Needed: something that keeps a mains cord from being tugged out of a power supply, swings away by hand and stays on the unit.
Datum: a pivot axis that runs left to right, 18.5 mm above the inlet's centre and 2 mm behind the front face.
- Seats on the axis: 1.8 mm square, from 5.95 to 9.5 mm either side of the inlet's centre line.
- Each is reached from the front by a slot, 0.8 to 5.95 mm from the centre line, from 3 mm below the axis to 2 mm above.
- The inlet's flange stands 3.8 mm ahead of the axis, its top 3.25 mm below it.
- Plug: body 21 mm wide and 31 mm high, centred on the inlet; boot 9 mm in diameter, to be caught about 40 mm ahead of the axis.
- A handle on the left limits the width to 10.3 mm from the centre line.
- Tug: 50 N. Swing: 60° or more. It must stay where it is put.
- 40,000 a year.

A single bent wire can be hinge, arms and clip at once. I use 1.5 mm stainless spring steel 301, bent on a CNC machine and stress relieved, with one radius of 1.7 for all corners but the saddle.

The ends point outward into the seats. Two legs, 10 apart, pass through the slots; squeezed together they go in, and released they spring out. Their bends then press on the slots' outer edges and hold the wire where it is put. For this the arms splay, so that the free legs stand 16 apart: sprung back to 10, they press with some 2.3 N each. With a friction of 0.3, 1 mm from the axis, the two hold 2 × 2.3 × 0.3 × 1 = 1.4 N·mm, while the wire's own 2.0 g, centred 25 ahead, pulls down with 0.49 N·mm. Legs bent 10 apart would let it drop: the edges would push each in by only about 0.25, which gives 0.2 N and holds 0.12 N·mm.

At 4 ahead of the axis the wire steps out to arms about 22 apart inside, which pass the 21 mm plug. The step can't stand much further ahead: with the wire lowered by 31° onto the boot its underside lies 2.8 below the axis, and the plug's top 3 below. At 5.6 it would lie 3.6 below and strike the body. At 50 N each arm takes 25 N: 25 × 6.75 / 0.33 = 510 MPa at the step. If the plug bears only on the saddle's crown, 10 off the arms, they see 25 × 10 / 0.33 = 760 MPa, which hard spring wire still carries.

The arms reach 12.5 from the centre line, more than the 10.3 that the handle leaves. Within 10.3 they could stand no more than 17.6 apart inside, 3.4 too narrow for the plug: they would land on top of its body and the saddle would never reach the boot. A wire led over the plug's top would fit, but the tug would bend it with 25 × 18.5 / 0.33 = 1400 MPa, the edge of what it carries. So I ask the handle's designer to move it 2.7 to the left, to 13 from the centre line; until then the left arm strikes it. There its lower screw's head runs 1.2 into the boss of the faceplate's floor screw, and the holes of both screws break 0.5 into vents, so I ask the faceplate's designer to make way for head and holes.

I ask the faceplate's designer for the slots too, to end 2.2 below the axis instead of 3. With no plug in, the wire could otherwise be pushed down to 39° before its step met the inlet's flange, and its right arm would bar the thumb paddle of the latch beside the inlet. The higher edges stop the legs at 33°, where the paddle passes under, and leave a swing of 62°.

The arms end 43.5 from the axis, at the boot. There the wire arches into a saddle 9.5 across inside with a throat of about 8, so it snaps over the 9 mm boot.

The part in OpenSCAD (millimetres), drawn free, before its legs are squeezed into the slots:

```openscad
// Cord retainer. Bent wire, drawn free; its ends lie on the x axis once the legs are sprung into their slots.

$fn = 96;
eps = 0.01;
eps_turn = 0.1;  // degrees by which the saddle runs into its bends

WIRE = 1.5;
WIRE_R = 1.7;
// half widths in place; the arms pass a plug of 21
WIRE_END = 9.2;
WIRE_LEG = 5;
WIRE_ARM = 11.75;
SPLAY = 3;  // how much further out each leg stands when free, so that the wire stays where it is put
// the saddle snaps over a boot of 8.5 or more
WIRE_STEP = 4;
WIRE_L = 43.5;
SADDLE_R = 5.5;
SADDLE_TURN = 115;

neck = (WIRE_R + SADDLE_R) * sin(SADDLE_TURN);
lean = SPLAY / WIRE_L;  // each arm, with its leg and end, leans outward from the saddle

function leaned(p) = p + lean * [p.y + WIRE_L, WIRE_ARM - p.x];

corners = [
    leaned([WIRE_END, 0]),
    leaned([WIRE_LEG, 0]),
    leaned([WIRE_LEG, -WIRE_STEP]),
    leaned([WIRE_ARM, -WIRE_STEP]),
    [WIRE_ARM, -WIRE_L],
    [neck, -WIRE_L]
];
last = len(corners) - 1;

function unit(v) = v / norm(v);

// direction from corner i to corner j
function toward(i, j) = unit(corners[j] - corners[i]);

// angle between the two wires that meet in corner i
function inside(i) = acos(toward(i, i - 1) * toward(i, i + 1));

// distance from corner i to the end of the straight wire
function setback(i) =
    i == 0 ? 0 :
    i == last ? -eps :
    WIRE_R / tan(inside(i) / 2) - eps;

// wire bent to radius r about the origin, counterclockwise from angle start
module bend(r, start, turn) {
    rotate(start)
        rotate_extrude(angle = turn)
            translate([r, 0])
                circle(d = WIRE);
}

module straight(i) {
    along = toward(i, i + 1);
    translate(corners[i] + setback(i) * along)
        rotate([0, 90, atan2(along.y, along.x)])
            cylinder(d = WIRE, h = norm(corners[i + 1] - corners[i]) - setback(i) - setback(i + 1));
}

module corner(i) {
    inward = unit(toward(i, i - 1) + toward(i, i + 1));
    turn = 180 - inside(i);
    translate(corners[i] + inward * WIRE_R / sin(inside(i) / 2))
        bend(WIRE_R, atan2(-inward.y, -inward.x) - turn / 2, turn);
}

module right() {
    for (i = [0 : last - 1]) straight(i);
    for (i = [1 : last - 1]) corner(i);

    // up from the neck into the saddle
    translate([neck, -WIRE_L, WIRE_R])
        rotate([90, 0, 0])
            bend(WIRE_R, -90 - SADDLE_TURN, SADDLE_TURN);
}

module saddle() {
    translate([0, -WIRE_L, WIRE_R - (WIRE_R + SADDLE_R) * cos(SADDLE_TURN)])
        rotate([90, 0, 0])
            bend(SADDLE_R, 90 - SADDLE_TURN - eps_turn, 2 * (SADDLE_TURN + eps_turn));
}

union() {
    right();
    mirror([1, 0, 0]) right();
    saddle();
}
```
